One side member of a rectangular welded frame, 1300 x 880 mm outside, that carries a 76 kg machine on a track. It is an 880 mm side. At each end it meets a long member 30 mm wide and 40 mm high, cut at 45°. Measured from its middle: an upright sleeve, 13 mm across and 40 mm long, passes through it at 8 mm and takes an M6 bolt for a sensor arm; on the same side, at 352 mm, a 40 mm wide plate on its inner face holds an idler wheel, which can push up with 450 N almost under the member's centre line. Indoor use in a print shop; 400 a year.

The idler pushes up 73 mm from the corner's centre, so bending is at most 450 N x 0.073 m = 33 N m. Tube of the long members' section, 30 x 40 with a 2 mm wall, has a modulus of 2.8 cm³ and sees about 12 MPa. S235 is enough and welds well. The same section also lets the 45° cuts meet all round, which closes the tube's ends without caps.

The tube is sawn at both ends to 880 mm over its outer side. The only other work is a pair of 13.1 mm holes, 8 mm from the middle, drilled through the top and bottom walls. The sleeve in them keeps the M6 bolt from crushing the tube. Each hole has a 1 mm countersink, so that the sleeve's weld has room and can be dressed flush. The idler's plate needs only the flat inner face.

The part in FreeCAD (millimetres):

```python
"""Right rail."""

import FreeCAD as App
import Part
from FreeCAD import Vector

FRAME_W = 880
TUBE_W, TUBE_H, TUBE_WALL, TUBE_R = 30, 40, 2, 3
BUSHES = {8: 15, 6: 13}
BUSH_PLAY = 0.1
WELD_CHAMFER = 1
ARM_Y = -8
SIDES = (-1, 1)
Z = Vector(0, 0, 1)
NZ = Vector(0, 0, -1)
RIGHT_RAIL_HOLES = [(ARM_Y, BUSHES[6] + BUSH_PLAY)]
length = FRAME_W
hole_sizes = RIGHT_RAIL_HOLES


def rounded_bar(bar_length, w, h, r):
    """A bar along x with rounded long edges, centred on the tube's axis."""
    bar = Part.makeBox(bar_length, w, h, Vector(-bar_length / 2, -w / 2, (TUBE_H - h) / 2))
    long_edges = [e for e in bar.Edges if abs(e.BoundBox.XLength - bar_length) < 0.01]
    return bar.makeFillet(r, long_edges)


# The tube, overlong, then mitred at both ends
stock = length + TUBE_W
part = rounded_bar(stock, TUBE_W, TUBE_H, TUBE_R).cut(
    rounded_bar(stock + 2, TUBE_W - 2 * TUBE_WALL, TUBE_H - 2 * TUBE_WALL, TUBE_R - TUBE_WALL)
)
corners = [
    Vector(s * ((length - TUBE_W) / 2 - y), y, -TUBE_H)
    for s, y in ((-1, -TUBE_W), (1, -TUBE_W), (1, TUBE_W), (-1, TUBE_W))
]
mitred = Part.Face(Part.makePolygon(corners + corners[:1])).extrude(Vector(0, 0, 3 * TUBE_H))
part = part.common(mitred)

for z, out in ((TUBE_H, Z), (0, NZ)):
    for x, d in hole_sizes:
        p = Vector(x, 0, z)
        part = part.cut(Part.makeCylinder(d / 2, 2 * TUBE_WALL, p, out * -1))
        # for a bush's weld, dressed flush
        part = part.cut(Part.makeCone(d / 2 + WELD_CHAMFER, d / 2, WELD_CHAMFER, p, out * -1))

result = part.removeSplitter()
Part.show(result)
```
